- Closes a robot's drum and carries its tall column. Datum: the pillars' top plane, at the drum's middle; x right, y forward, mm.
- M6 pillars: (±95, -92), (±170, 115), (±210, 0).
- Drum shells: radius 232 inside, 234 outside, tops 1.5 above the datum. They must carry no weight, and need centring.
- Column foot: M8 bolts at (±75, -170) and (±75, -112); 6 mm dowels at (±40, -165).
- Cable collar: its spigot, 120 x 48 with 14 mm corners, enters at (0, -112).
- Brake cables: grommet for a 15 hole at (107, -74).
- Earthing pin M6: (135, -129).
- Handle loads at y -250: 300 N down, and 80 N forward 469 up.
- Wiped with disinfectant; liquid gets spilt on it.
- 50 a year.

The column stands behind the rear pillars, so the lid works as a bracket. With 300 N on the handle the moment about those pillars is 300 x 158 = 47 N m. Beside the cable opening and bolt holes about 267 mm of plate remains; at 8 mm thick it sees some 17 MPa. A thin folded lid would need ribs there.

I mill it from aluminium plate on both sides. The underside steps down to a spigot 2 mm deep, 0.3 mm smaller in radius than the shells, which centres them. The 6 mm rim clears their tops by 0.5 mm, so the pillars take the load. At 475 mm across it overhangs the shells by 3.5 mm and sheds drips, and its top edge is rounded to 5 mm for wiping.

The cable opening is 0.3 mm larger all round than the collar's spigot. The pillar screws are countersunk, and the dowel holes are reamed to 5.97 mm for a press fit.

Against spills the collar and the heads of the pillar screws and foot bolts are bedded in sealant. The brake cables' grommet stands only 2 mm above the lid, and its 9 mm bore leaves gaps round two 4 mm cables, through which a spill would run into the drum. So the grommet too is bedded in sealant, and once the cables are through, its bore is filled round them with neutral-cure silicone. The wires still slide inside their sheaths, but to change a cable one has to cut the silicone out.

The part in FreeCAD (millimetres):

```python
"""Lid."""

import FreeCAD as App
import Part
from FreeCAD import Vector

DRUM_R = 234
SHELL_T = 2
CHASSIS_R = DRUM_R - SHELL_T
LID_D = 475
LID_RIM = 6
LID_EDGE_R = 5
LID_T, LID_SPIGOT_R = 8, CHASSIS_R - 0.3  # with the spigot that centres the shells
REAR_PILLARS = [(side * 95, -92) for side in (-1, 1)]
FRONT_PILLARS = [(side * 170, 115) for side in (-1, 1)]
MAIN_PILLARS = REAR_PILLARS + FRONT_PILLARS
SIDE_PILLARS = [(side * 210, 0) for side in (-1, 1)]
BONDING_PIN_AT = (135, -129)
LEAD_IN = 0.5
DOWEL_PRESS = 5.97
FOOT_BOLTS = [(side * 75, y) for side in (-1, 1) for y in (-170, -112)]
FOOT_DOWELS = [(side * 40, -165) for side in (-1, 1)]
CABLE_WAY = (116, 44)
CABLE_WAY_Y = -112
CABLE_WAY_R = 12
UPSTAND_SPIGOT = 2
UPSTAND_PLAY = 0.3
BOWDEN_HOLE = 15  # its grommet is bedded in sealant, and filled with silicone round the cables
BOWDEN_LID_AT = (107, -74)
CLEAR = {3: 3.4, 4: 4.5, 5: 5.5, 6: 6.6, 8: 9, 10: 10.5}
SUNK_HEAD = 2.24  # ISO 10642, in diameters


def cable_way(margin):
    """The opening between drum and column, or its outline that much further out."""
    length, width = CABLE_WAY[0] + 2 * margin, CABLE_WAY[1] + 2 * margin
    way = Part.makeBox(length, width, LID_T, Vector(-length / 2, CABLE_WAY_Y - width / 2, 0))
    corners = [e for e in way.Edges if e.BoundBox.ZLength > LID_T / 2]
    return way.makeFillet(CABLE_WAY_R + margin, corners)


def hole(at, radius):
    """A drill through the lid."""
    return Part.makeCylinder(radius, LID_T, Vector(at[0], at[1], 0))


lid = Part.makeCylinder(LID_D / 2, LID_RIM, Vector(0, 0, LID_T - LID_RIM))
lid = lid.makeFillet(LID_EDGE_R, [e for e in lid.Edges if abs(e.CenterOfMass.z - LID_T) < 1e-4])
lid = lid.fuse(Part.makeCylinder(LID_SPIGOT_R, LID_T - LID_RIM)).removeSplitter()

lid = lid.cut(cable_way(UPSTAND_SPIGOT + UPSTAND_PLAY))
way_edges = [
    e
    for e in lid.Edges
    if e.Length < CABLE_WAY[0] and min(abs(e.CenterOfMass.z), abs(e.CenterOfMass.z - LID_T)) < 1e-4
]
lid = lid.makeChamfer(LEAD_IN, way_edges)

holes = []
sunk_r = SUNK_HEAD * 3
for x, y in MAIN_PILLARS + SIDE_PILLARS:
    sink = Part.makeCone(sunk_r, 0, sunk_r, Vector(x, y, LID_T), Vector(0, 0, -1))
    holes.append(hole((x, y), CLEAR[6] / 2).fuse(sink))
holes += [hole(at, CLEAR[8] / 2) for at in FOOT_BOLTS]
holes += [hole(at, DOWEL_PRESS / 2) for at in FOOT_DOWELS]
holes.append(hole(BONDING_PIN_AT, 3))
holes.append(hole(BOWDEN_LID_AT, BOWDEN_HOLE / 2))

result = lid.cut(holes).removeSplitter()
Part.show(result)
```
